Two drive units slide up into slots in a frame wall, and this part closes the slots behind them and ties the wall together again.

Take x from midway between the axles and z from the floor. The wall is 20 thick. Its pocket is open below, 292 long, with its roof at z 34 and M6 threads 13 deep in the roof at x 0 and ±137.5. Above it the slots, 96.1 wide, are centred at x ±81.25. Each holds a flange whose flat underside is at z 34.2. Each flange must be pressed upward with about 1.2 kN so that it cannot rattle; the payload itself pushes up, away from you. The frame's underside is at z 15 out to x ±95, then rises on arcs of R150. A thin cover lies against it, so nothing may stand out below. Sealant fills the joints. Build rate: 300 a year.

The payload never reaches this piece, so 6061-T6 is strong enough. It is milled from square bar, 291.6 long and 19.6 wide, which leaves 0.2 at each end for sealant and keeps it 0.2 inside both faces of the wall. The underside follows the frame's belly, so the bar is 19 high in the middle and about 10 at its ends.

An M8 thread runs right through under each flange, for a jack screw. Set to 2 N m, the screw gives 2 / (0.2 x 0.008) = 1.25 kN. Between fixing screws 137.5 apart that bends the bar with 41 N m. At the threaded hole, 11.6 x 19² / 6 = 698 mm³ is left, so the stress is about 60 N/mm², well below yield.

The three M6 screws sit in 11 mm counterbores with their seats at z 29. That keeps 5 mm under the heads, and at the ends, where the belly has risen to z 21, the heads still lie inside.

The part in build123d (millimetres):

```python
"""Drive cap. Closes two spindle slots from below and ties the wall together"""

import math
from build123d import *

UP = (Align.CENTER, Align.CENTER, Align.MIN)
FRAME_W = 356
BELLY_Z = 15
DECK_Z = 154
BELLY_FLAT_X, BELLY_R = 95, 150
WHEEL_D = 152.4
WHEEL_X = 81.25
AXLE_Z = WHEEL_D / 2
LOW_FLAT = 42
CAP_X = 146
CAP_Z = AXLE_Z - LOW_FLAT - 0.2
CAP_W = 19.6
CAP_SCREW_XS, CAP_SEAT_Z = (-137.5, 0, 137.5), 29
CLEARANCE = {3: 3.4, 4: 4.5, 5: 5.5, 6: 6.6, 8: 9}


def facing(origin, outward, x_dir=None):
    """A place whose +z points along outward."""
    return Location(Plane(origin, x_dir, outward) if x_dir else Plane(origin, z_dir=outward))


def belly_z(x):
    """The height of the frame's underside."""
    return BELLY_Z + BELLY_R - math.sqrt(BELLY_R ** 2 - max(abs(x) - BELLY_FLAT_X, 0) ** 2)


def belly_section():
    """All that lies above the underside, seen along the axles."""
    edge = FRAME_W / 2 + 5
    with BuildSketch(Plane.XZ) as sketch:
        with BuildLine():
            Polyline((edge, belly_z(edge)), (edge, 2 * DECK_Z), (-edge, 2 * DECK_Z), (-edge, belly_z(edge)))
            RadiusArc((-edge, belly_z(edge)), (-BELLY_FLAT_X, BELLY_Z), -BELLY_R)
            Line((-BELLY_FLAT_X, BELLY_Z), (BELLY_FLAT_X, BELLY_Z))
            RadiusArc((BELLY_FLAT_X, BELLY_Z), (edge, belly_z(edge)), -BELLY_R)
        make_face()
    return sketch.sketch


CAP_COUNTERBORE = 11

with BuildPart() as cap:
    Box(2 * CAP_X - 0.4, CAP_W, CAP_Z, align=UP)
    extrude(belly_section(), amount=CAP_W, both=True, mode=Mode.INTERSECT)
    with Locations([facing((x, 0, 0), (0, 0, -1)) for x in CAP_SCREW_XS]):
        CounterBoreHole(CLEARANCE[6] / 2, CAP_COUNTERBORE / 2, CAP_SEAT_Z, CAP_Z)
    with GridLocations(2 * WHEEL_X, 0, 2, 1):
        Hole(8 / 2)

result = cap.part
```
